Sound from a speaker in a robot's base should leave through slots in the shell and not fill the base; this part joins the two and must not pass vibration on. Measure y outward from the robot's vertical axis, x sideways and z from the desk. The speaker's front plate is 76 x 41.9 mm with 8.5 mm corners, 2.4 mm thick, its rear face centred at y 81.5, z 42 and facing outward and 25 degrees down. The shell's inner face is an arc of 56.2 mm radius centred at radius 52.3, z 69.6, turned about the axis; low at the sides it blends with 42.4 mm radius into balls of 34.1 mm radius at x ±41.5, y 47, z 36.5. The slots cover x ±33 and z 22.5 to 61.5. They are backed by a perforated insert and a cloth 0.3 mm thick; over x ±33.5 and z 22 to 62.5 the cloth's face stands 0.4 mm inside the shell's. Two per robot make 120,000 a year, and assembly is by hand, without glue.

The gap is uneven, about 4 mm at the bottom and 15 mm at the top, and the wall is curved both ways. A flat foam gasket can't fill that, so I mould a soft silicone sleeve to the shape. It is compression moulded, and the flare simply strips off the tool.

A collar 1.4 mm thick grips the speaker plate's edge. It is moulded 1.5 mm undersize, a stretch of 2 to 4%, and a 0.8 mm lip lies on the plate's front as a stop. Moulded silicone strays by about 0.5 mm either way at this size, so at least 1 mm of the undersize is left. A collar 0.2 mm undersize would stretch by only 0.3% on 76 mm, and many sleeves would sit loose. From there the walls, about 2 mm thick, run out toward the shell. The top wall runs level instead of following the plate's 25 degrees, otherwise it would cut off the upper part of the slots. As it is, it covers the top 2 to 3 mm of the three longest ones.

The walls stop 1.5 to 1.8 mm short of the shell's inner face. Their outer 0.6 mm runs on as a rim that reaches 1 to 1.2 mm past that face and bends against it. Both distances are square to the shell. A blunt mouth with a squeeze of 0.3 mm along y wouldn't do: at the bottom, where the shell leans, only 0.3 x 0.47 = 0.14 mm of that is square to the wall. Moulded silicone strays by about 0.3 mm over this length, and the shell and the speaker's mounting add their own errors, so such a mouth could stand off the wall and let sound into the base.

The rim runs straight on and isn't flared outward, because the shell is pushed up over the sleeve from below and drags the rim upward. At the bottom that bends it toward the slots, the way it already leans, and it folds under the end of the wall. The collar's stretch brings the wall about 0.4 mm nearer to the shell there, which leaves 1.1 mm for the 0.6 mm rim. At the top it bends up, away from the slots. Near the upper corners, where the bend changes sides, the rim stands on edge and is still 1 mm too long for the gap, so it stays on the shell.

The model, in CadQuery:

```python
"""Speaker duct. A soft sleeve, stretched over the edge of the baffle, the speaker's front plate. A thin rim at its mouth bends against the shell round the slots, and at the top across the tips of the longest three, to keep sound out of the base."""

import math
import cadquery as cq

WALL = 2.4
BOWL_TOP = 67
BOWL_NET = [(0, 6), (25, 6), (68.3, 8.5), (98.3, 28.5), (110.2, 51.7), (110.7, BOWL_TOP)]
FOOT_R, FOOT_BLEND = 36.5, 40
FOOT_PITCH = (83, 94)
GRILLE_Z = 42
BOX_W = 76
BOX_H = 38
BOX_R = 8
BAFFLE_TILT = 25
BAFFLE_T = 2.4
BAFFLE = cq.Plane(origin=(0, 81.5, GRILLE_Z), xDir=(-1, 0, 0), normal=(0, math.cos(math.radians(BAFFLE_TILT)), -math.sin(math.radians(BAFFLE_TILT))))
BAFFLE_H, BAFFLE_R = BOX_H / math.cos(math.radians(BAFFLE_TILT)), BOX_R + 0.5
DUCT_FIT = 1.5  # the collar is moulded this much smaller than the baffle, and grips by its stretch
DUCT_WALL, DUCT_STEP = 0.65, 1.55  # the wall's skins, outside and inside the baffle's edge, before the collar is stretched
RIM_T, RIM_SHORT, RIM_PAST = 0.6, 1.5, 1  # the wall stops short of the shell, the rim reaches past its inner face


def rounded(w, h, r, y, z):
    """A rounded rectangle, its centre at y and z in the baffle's frame."""
    return cq.Sketch().rect(w, h).vertices().fillet(r).moved(cq.Location(cq.Vector(0, y, z)))


def slab(w, h, r, root, tip):
    """A rounded block on the baffle, w by h, from root to tip."""
    return cq.Workplane(BAFFLE).placeSketch(rounded(w, h, r, 0, root)).extrude(tip - root)


def faired(net, t):
    """The row at t (0 to 1) on the cubic B-spline that the rows of net control."""
    spans = len(net) - 3
    knots, k = [0, 0, 0, *range(spans + 1), spans, spans, spans], min(int(t * spans), spans - 1)
    rows = list(net[k:k + 4])
    for step in (1, 2, 3):
        for j in range(3, step - 1, -1):
            f = (t * spans - knots[j + k]) / (knots[j + k + 4 - step] - knots[j + k])
            rows[j] = [a + (b - a) * f for a, b in zip(rows[j - 1], rows[j])]
    return rows[3]


def evenly(net, count):
    """Rows at even steps along the profile, each with the profile's outward normal."""
    fine = [faired(net, k / 2000) for k in range(2001)]
    run = [0]
    for a, b in zip(fine, fine[1:]):
        run.append(run[-1] + math.hypot(b[0] - a[0], b[1] - a[1]))
    out = []
    for k in range(count + 1):
        i = min(range(2001), key=lambda j: abs(run[j] - run[-1] * k / count))
        a, b = fine[max(i - 1, 0)], fine[min(i + 1, 2000)]
        out.append((fine[i], cq.Vector(b[1] - a[1], a[0] - b[0], 0).normalized()))
    return out


def dish(depth, top):
    """The bowl without its feet, depth under the skin."""
    rows = evenly(BOWL_NET, 12)
    points = [(0, BOWL_NET[0][1] + depth), *((r - depth * n.x, z - depth * n.y) for (r, z), n in rows[1:])]
    points.append((points[-1][0] - 0.1, top))
    return (
        cq.Workplane("XZ")
        .spline(points, tangents=[(1, 0), (-0.06, 1)])
        .lineTo(0, top)
        .close()
        .revolve(360, (0, 0, 0), (0, 1, 0))
        .rotate((0, 0, 0), (0, 0, 1), 155)
    )


def belly(depth):
    """The bowl with its four feet blended in, depth under the skin."""
    feet = cq.Workplane("XY", origin=(0, 0, FOOT_R)).rarray(*FOOT_PITCH, 2, 2).sphere(FOOT_R - depth)
    body = dish(depth, BOWL_TOP + 9).union(feet)
    return body.faces("%SPHERE").edges("not %CIRCLE").fillet(FOOT_BLEND + depth)


INSIDE = belly(WALL)


def room(reach):
    """The room inside the bowl, moved so that its wall lies 1 to 1.2 times reach further out, square to itself."""
    return INSIDE.translate((0, reach, -0.6 * reach))


def duct_flare(grow):
    """Runs out from the baffle's face, level at the top, so that it covers only the tips of the three longest slots."""
    ends = []
    for out in (0, 20):
        rise = out * math.tan(math.radians(BAFFLE_TILT))
        ends.append(rounded(BOX_W + 2 * grow, BAFFLE_H + rise + 2 * grow, BAFFLE_R + grow, rise / 2, BAFFLE_T + out))
    return cq.Workplane(BAFFLE).placeSketch(*ends).loft(ruled=True)


duct = (
    duct_flare(DUCT_WALL)
    .union(slab(BOX_W + 2 * DUCT_WALL, BAFFLE_H + 2 * DUCT_WALL, BAFFLE_R + DUCT_WALL, 0.5, BAFFLE_T))
    .cut(duct_flare(-DUCT_STEP))
    .cut(slab(BOX_W - DUCT_FIT, BAFFLE_H - DUCT_FIT, BAFFLE_R - DUCT_FIT / 2, 0, BAFFLE_T))
    .cut(duct_flare(DUCT_WALL - RIM_T).cut(room(-RIM_SHORT)))  # only the rim runs on from here
    .intersect(room(RIM_PAST))
)

result = duct
```
